- One of four legs under a crop-spraying drone; it joins the frame's end to a rubber foot.
- All distances run down the leg's axis from its top end.
- Frame end: a half-round cradle for 28.575 mm, with two M6 threads at 17 and 62 mm, square to the axis.
- Inside the top end: a nylon plug of 25.4 mm, from 0 to 68 mm. It shuts the tube and keeps the M6 bolts, which pass through it, from crushing the wall.
- Crossbar clamp: grips the same diameter round 316.8 mm. Its M4 bolt crosses the axis at 299.8 mm, at right angles to the M6 bolts.
- Foot: a rubber cup of 27.7 mm bore, from 468 mm to its floor at 504 mm; the ball's centre is at 494 mm.
- The leg leans 21° from the vertical.
- Hard landing: 765 N upward at the ball.
- Mud, wash water and crop chemicals.
- 32,000 a year.

The landing load acts across a leaning leg: 765 N × sin 21° is about 280 N, and 432 mm from the ball to the lower M6 bolt makes that 120 N m. A 28.575 mm tube with a 1.5 mm wall has a section modulus of 820 mm³, so it sees about 150 MPa. 6061-T6 yields at about 275 MPa.

Straight tube needs only a saw and a drill jig, with no bends or welds to soften the alloy. It is anodised against chemicals.

The length is 498.9 mm, which ends the tube 5 mm past the ball's centre and 5 mm short of the cup's floor. The rubber is stretched over it by 0.9 mm. Two 6.4 mm holes pass the M6 bolts through both walls, and a 4.3 mm hole takes the clamp's bolt, so the crossbar can't slide along the leg.

The part in CadQuery (millimetres):

```python
"""Leg."""

import math
import cadquery as cq

RAIL_END = 195
LEG_D, LEG_WALL, LEG_TOP, LEG_FOOT, FOOT_R = 28.575, 1.5, (77, 478, 23), (245, 0, 300 - RAIL_END), 18
CROSSBAR_Z = 183
TEE_LEG_BOLT = 17
LEG_SLOPE = (LEG_TOP[1] - LEG_FOOT[1]) / math.dist(LEG_TOP, LEG_FOOT)
FOOT_AT, TEE_AT = [(LEG_TOP[1] - z) / LEG_SLOPE for z in (FOOT_R, CROSSBAR_Z)]  # along the leg
LEG_LONG = FOOT_AT + 5

leg_bolt_holes = (
    cq.Workplane("XZ")
    .pushPoints([(0, along) for along in (17, 62)])
    .circle(6.4 / 2)
    .extrude(LEG_D, both=True)
)
tee_bolt_hole = (
    cq.Workplane("YZ")
    .center(0, TEE_AT - TEE_LEG_BOLT)
    .circle(4.3 / 2)
    .extrude(LEG_D, both=True)
)

result = (
    cq.Workplane("XY")
    .circle(LEG_D / 2)
    .circle(LEG_D / 2 - LEG_WALL)
    .extrude(LEG_LONG)
    .cut(leg_bolt_holes)
    .cut(tee_bolt_hole)
)
```
